A small gear motor locks a centrifuge's lid by pushing on a lever, and this part carries the push. The motor turns an eccentric journal, 27.8 mm in diameter and 9 mm long, with its centre 7 mm off the shaft. At lock the journal's centre lies on the straight line from shaft to lever pin, on the pin's side; those two are 231.9 mm apart. The pin is an 8 mm shoulder, 5.15 mm long between lever and screw head. Another rod's eye, of 8 mm radius, is centred 18 mm from the pin in the same plane. That rod, 16 mm wide, runs toward the motor's side, at lock square to the line between the two pins, and keeps this direction while the lever swings back 23°. Rated torque is 1 N·m at 0.4 A, so the push is about 140 N at mid-stroke and more near the end. It moves out and back once per run, indoors; 1,000 a year.

From the dead-centre position, the eyes must be 231.9 - 7 = 224.9 mm apart. A flat rod laser-cut from 4 mm S235 does this, zinc-plated against rust. On the 5.15 mm shoulder it keeps about 1 mm of end play, so slight misalignment of the plates does not bind it.

Pushing makes buckling the thing to check. A section of 16 x 4 mm has I = 85 mm⁴, and π² x 210,000 x 85 / 225² gives 3.5 kN, far above the 140 N at mid-stroke. The push peaks near dead centre, if something blocks the lever just short of lock. To reach 3.5 kN the rod alone must shorten by 3,500 x 225 / (64 x 210,000) = 0.06 mm, so the block is met some 7° early, and forcing the journal on from there takes 1.2 N·m. The lever and pins give too, which raises that, but 1 N·m is only the motor's rated torque, and stalled it may give several times as much. A blocked lever could then buckle the rod, so the motor's supply must limit its current to the rated 0.4 A. That holds the torque to about 1 N·m, and the motor stalls first, though with little to spare. The same 16 mm width gives the small eye an 8 mm radius, which leaves 2 mm to the other rod's eye. With the lever swung back, the other rod's straight edge comes closer, to 18 x cos 23° - 16 = 0.6 mm, so this end must not grow wider.

The large eye has a 28 mm bore, with 0.2 mm of play on the journal, and a 6 mm wall round it. The small eye is reamed to 8.1 mm, because play there adds directly to the lever's.

CAD program (OpenSCAD, mm):

```openscad
// Link.

$fn = 96;

PLATE = 4;
HOOKS = [-184, 184];
HOOK_Z = 215;
LINK_ARM = 48;
EYE = 8.1;
RELEASE = [-18, 53];
THROW = 7;
JOURNAL = 28;
LINK_END = [HOOKS[1], HOOK_Z - LINK_ARM];
LINK_L = norm(LINK_END - RELEASE) - THROW;

length = LINK_L;
boss = JOURNAL + 12;
bore = JOURNAL;

module slot(length, width) {
    hull()
        for (x = [0, length])
            translate([x, 0])
                circle(d = width);
}

linear_extrude(PLATE)
    difference() {
        union() {
            slot(length, 16);
            circle(d = boss);
        }
        circle(d = bore);
        translate([length, 0])
            circle(d = EYE);
    }
```
